The guard carries and shields two instruments at an underwater vehicle's port bow, and a wheel on which the vehicle often lands. Datum: middle of the guard's lower front edge; x to port, y aft, z up.

- Sonar 90 × 95 × 118 high, looking forward, centred on x = −23, its front at y = 8 with a window 2.8 proud, its base at z = 7; M6 from below at y = 30 and 70.
- Altimeter 38 wide, 95 deep, 70 high, its port side at x = 72, its front at y = 8, its base at z = 55; M5 from port at y = 30 and 68, z = 107. It looks down from (52, 60) with a 24 mm transducer that hangs 12 below its base. A cable boss on its top, at (57, 95), is 5.5 high.
- Deck top at z = 0, from y = 110 aft; M6 at x = −55 and 45, y = 126 and 150.
- Side plate: inner face x = 70, front edge y = 110; M6 at y = 125, z = 88 and 114.
- Wheel 130 in diameter, 14 wide, its hub 2 proud toward the guard, on the port side at y = 20, z = 28, on a 10 mm shoulder screw, shoulder 35 long, with M8 end; 900 N upward.
- 30 a year, sea water.

The landing load decides the shape. The wheel sits 90 ahead of the side plate, so 900 N gives 81 N m there. A flat foot on the deck would bend like a diving board. Instead the port wall, 7 thick and 126 high, runs aft on edge and is bolted to the plate: 81,000 / (7 × 126² / 6) = 4.4 MPa, before the twist from the wheel's offset. Two nuts sit in hexagon pockets inside.

The shoulder screw lies in a boss 25 long, so its tilt is spread over more than the wall.

Around this is a box of 158 × 85 × 138 with two bays: the sonar goes in from behind and looks out through an arched opening, and the altimeter goes in from the front. A 32 mm hole in the floor clears the altimeter's beam.

Bays, boss, jogged wall and foot in one piece suit sintered PA12 at 30 a year. It is built on its side, so that the layers lie along the loaded wall.

CAD program (CadQuery, mm):

```python
"""Sonar guard. Origin at the middle of its lower front edge; SIDE_X, BOW_Y, GUARD_AT (this origin's place) and GUARD_TIES are counted from the vehicle's own origin. The wheel's load goes through the port wall, on edge, into the side plate."""

import math

import cadquery as cq

SIDE_X = 217  # inner face of the side plates
BOW_Y = -290
GUARD_AT, GUARD, GUARD_WALL, GUARD_DIVIDER = (147, -400, 40), (158, 85, 138), 7, 29
GUARD_RECESS, GUARD_PANEL = 2, (128, 65, 16, 1)  # the arched mask lies back in its frame; the sunk panel on top: length, width, corner, depth
GUARD_BOLTS = [(x, y) for x in (-55, 45) for y in (126, 150)]
CHEEK_T, CHEEK_L, CHEEK_JOG, NUT_TRAP, GUARD_TIES = 10, 30, 6.5, 3, [(BOW_Y + 15, z) for z in (128, 154)]  # the guard's port wall runs aft and is bolted to the side plate
SONAR, SONAR_X, SONAR_SCREWS = (90, 95, 118), -23, (30, 70)
ALTIMETER_Z = 55
ALTIMETER_SCREWS = (30, 68)
BEAM_AT = (52, 60)
BEAM_HOLE = 32
WHEEL_T = 14
WHEEL_AT = (20, 28)
AXLE_L, AXLE_BOSS = 35, (28, 25)  # the axle's shoulder; its boss inside the guard: size, length
AXLE_IN = AXLE_L - WHEEL_T - 2.4
CLEAR = {2: 2.4, 3: 3.4, 4: 4.5, 5: 5.5, 6: 6.6, 8: 9}


def block(x, y, z, lower, upper):
    """A block between pairs of x, y and z, with its lower and upper edges along y rounded."""
    return (
        cq.Workplane("XY", origin=(x[0], y[0], z[0]))
        .box(x[1] - x[0], y[1] - y[0], z[1] - z[0], centered=False)
        .edges("|Y and <Z").fillet(lower)
        .edges("|Y and >Z").fillet(upper)
    )


CHEEK_NUTS = [(y - GUARD_AT[1], z - GUARD_AT[2]) for y, z in GUARD_TIES]
LOCK_NUT = {6: (10, 5.2, 7), 8: (13, 6.8, 9.5)}  # flats, thread, height

(w, depth, h), t = GUARD, GUARD_WALL
plate, edge = SIDE_X - GUARD_AT[0], BOW_Y - GUARD_AT[1]
cheek, jog = plate - CHEEK_T, edge - CHEEK_JOG
left, right = SONAR_X - SONAR[0] / 2 + 2, SONAR_X + SONAR[0] / 2 - 2

guard = block((-w / 2, w / 2), (0, depth), (0, h), 10, 12).faces("<Y").edges().fillet(3)
for start, length in ((0, GUARD_RECESS), (5, depth)):
    guard = guard.cut(block((t - w / 2, GUARD_DIVIDER - 3), (start, start + length), (t, h - t), 3, 5))
guard = guard.cut(
    cq.Workplane("XY", origin=(0, depth / 2, h - GUARD_PANEL[3]))
    .box(GUARD_PANEL[0], GUARD_PANEL[1], GUARD_PANEL[3], centered=(True, True, False))
    .edges("|Z").fillet(GUARD_PANEL[2])
)
guard = guard.cut(block((left, right), (0, 5), (t + 8, h - t - 3), 3, 40))
guard = guard.cut(block((GUARD_DIVIDER + 3, w / 2 - t), (0, depth), (t, h - t), 3, 5))

# foot on the lower deck
foot = (
    cq.Workplane("XY")
    .polyline([(-68, depth), (w / 2 - t, depth), (w / 2 - t, jog), (plate, jog), (plate, 162), (-68, 162)])
    .close()
    .extrude(t)
    .edges("|Z and >Y").fillet(10)
)
port_wall = (
    cq.Workplane("XY")
    .polyline([
        (w / 2 - t, depth), (w / 2, depth), (w / 2, edge), (plate, edge),
        (plate, edge + CHEEK_L), (cheek, edge + CHEEK_L), (cheek, jog), (w / 2 - t, jog),
    ])
    .close()
    .extrude(h - 12)
    .edges("|Z and <X").fillet(3)
)
guard = guard.union(foot).union(port_wall)
guard = guard.intersect(block((-w / 2, w / 2), (0, 162), (0, h), 10, 12))

guard = guard.cut(
    cq.Workplane("XY")
    .pushPoints(GUARD_BOLTS + [(SONAR_X, y) for y in SONAR_SCREWS])
    .circle(CLEAR[6] / 2)
    .extrude(t)
)
guard = guard.cut(cq.Workplane("XY").center(*BEAM_AT).circle(BEAM_HOLE / 2).extrude(t))
guard = guard.cut(
    cq.Workplane("YZ", origin=(w / 2, 0, 0))
    .pushPoints([(y, ALTIMETER_Z + 52) for y in ALTIMETER_SCREWS])
    .circle(CLEAR[5] / 2)
    .extrude(-t)
)

cheek_face = cq.Workplane("YZ", origin=(cheek, 0, 0))
guard = guard.cut(cheek_face.pushPoints(CHEEK_NUTS).circle(CLEAR[6] / 2).extrude(CHEEK_T))
flat = LOCK_NUT[6][0] / 2 + 0.1
corner = flat / math.cos(math.radians(30))
for y, z in CHEEK_NUTS:
    # corners up and down, flats fore and aft
    nut = (
        cq.Workplane("YZ", origin=(cheek, 0, 0))
        .polyline([
            (y, z + corner), (y - flat, z + corner / 2), (y - flat, z - corner / 2),
            (y, z - corner), (y + flat, z - corner / 2), (y + flat, z + corner / 2),
        ])
        .close()
        .extrude(NUT_TRAP)
    )
    guard = guard.cut(nut)

axle = cq.Plane(origin=(w / 2, *WHEEL_AT), xDir=(0, 1, 0), normal=(1, 0, 0))
guard = (
    guard.union(cq.Workplane(axle).circle(AXLE_BOSS[0] / 2).extrude(-AXLE_BOSS[1]))
    .cut(cq.Workplane(axle).circle(10.1 / 2).extrude(-AXLE_IN))
    .cut(cq.Workplane(axle).circle(8.4 / 2).extrude(-AXLE_BOSS[1]))
)

result = guard
```
